Landing loads on a thin-walled rover wheel must reach its bearings without passing through its spokes. Design the piece between them. Datum z = 0 is the wheel's narrow end; the piece goes in from the wide end and is bonded.

- Wheel: 19.24 mm bore from z 0 to 1.2; a drum of 43.2 mm inside diameter from z 45.5 outward.
- Bearings: 18 mm outside diameter at z 3 to 7, and 21 mm at z 40 to 45.
- The spokes' foot stands on your outer face at z 46.5, with three M1.6 screws at 13 mm radius that reach 2.8 mm in.

The load is 410 N on the tread at z 58. Weight matters. Twenty a year.

With the load outboard of both bearings, the outer one takes 410 × 53 / 37.5 = 580 N and the inner one 170 N. So the metal goes to the outer end: a disc 1 mm thick runs from the drum straight to the outer bearing's seat, with a thicker boss round it for the three M1.6 threads.

The tube to the inner bearing can be thin. With a 0.5 mm wall at 19.2 mm diameter it stays under 50 MPa. A rib of 17 mm bore stops the inner bearing.

The piece is round throughout, so it is turned from 7075. Both seats are 0.01 mm under the bearings' size for a light press fit. The tube and the disc's rim leave 0.04 mm in diameter for the bond. Twelve 5 mm holes lighten the disc.

The part in FreeCAD (millimetres):

```python
"""Hub barrel. Bonded into the wheel; its disc leads a landing from the cleats to the outer bearing."""

import math
import FreeCAD as App
import Part
from FreeCAD import Vector

WHEEL_R = 22.3
WHEEL_WALL = 0.7
WHEEL_SCREW_R = 13
HUB_BEARING, OUTER_BEARING, HUB_BEARING_Z = (12, 18, 4), (12, 21, 5), (3, 40)  # 6701 and 6801: 170 and 580 N in a landing, of 530 and 1,040
BARREL_D, BARREL_WAIST, BARREL_RIB, BARREL_HEAD, BARREL_L = 19.2, 18.2, (17, 0.8), 22.6, 46.5
DISC_T, DISC_BOSS, DISC_HOLES = 1, (29.2, 2.4), (12, 5, 18.3)  # the barrel's disc lies under the cleats; its holes' number, size and radius
BREAK = 0.3  # lead-in chamfer
SEAT_FIT = 0.01


def polar(radius, angle):
    return radius * math.cos(math.radians(angle)), radius * math.sin(math.radians(angle))


def section(outside, inside):
    """Half section of a round piece about z. Both lists are (diameter, z), rising."""
    points = [Vector(d / 2, 0, z) for d, z in [*outside, *inside[::-1]]]
    return Part.Face(Part.makePolygon([*points, points[0]]))


def step(d, low, high, start=0, end=0):
    """One diameter of a section, with a chamfer at either end: negative on a shaft, positive in a bore."""
    return ([(d + 2 * start, low), (d, low + abs(start))] if start else [(d, low)]) + ([(d, high - abs(end)), (d + 2 * end, high)] if end else [(d, high)])


def bore(d, low, high, places):
    """Round holes along z, as a list of cylinders to cut."""
    return [Part.makeCylinder(d / 2, high - low, Vector(x, y, low)) for x, y in places]


WHEEL_SCREWS = [polar(WHEEL_SCREW_R, 120 * k) for k in range(3)]  # screws and key pass between the spokes
DRUM_R = WHEEL_R - WHEEL_WALL
DISC_Z = BARREL_L - DISC_T
GLUE_PLAY = 0.04
BARREL_SEAT, BOSS_Z = HUB_BEARING_Z[0] + HUB_BEARING[2], BARREL_L - DISC_BOSS[1]
BARREL_OUT = [*step(BARREL_D, 0, HUB_BEARING_Z[1] - 2), *step(BARREL_HEAD, HUB_BEARING_Z[1] - 0.8, BOSS_Z), (DISC_BOSS[0], BOSS_Z), (DISC_BOSS[0] + 2 * DISC_T, DISC_Z),
              *step(2 * DRUM_R - GLUE_PLAY, DISC_Z, BARREL_L)]
BARREL_IN = [*step(HUB_BEARING[1] - SEAT_FIT, 0, BARREL_SEAT, BREAK), *step(BARREL_RIB[0], BARREL_SEAT, BARREL_SEAT + BARREL_RIB[1]),
             *step(BARREL_WAIST, BARREL_SEAT + BARREL_RIB[1], HUB_BEARING_Z[1]), *step(OUTER_BEARING[1] - SEAT_FIT, HUB_BEARING_Z[1], BARREL_L, 0, BREAK)]
DISC_PLACES = [polar(DISC_HOLES[2], 360 * (k + 0.5) / DISC_HOLES[0]) for k in range(DISC_HOLES[0])]

barrel = section(BARREL_OUT, BARREL_IN).revolve(Vector(0, 0, 0), Vector(0, 0, 1), 360)
barrel = barrel.cut(bore(DISC_HOLES[1], BOSS_Z, BARREL_L, DISC_PLACES) + bore(1.6, BOSS_Z, BARREL_L, WHEEL_SCREWS))

result = barrel
Part.show(result)
```
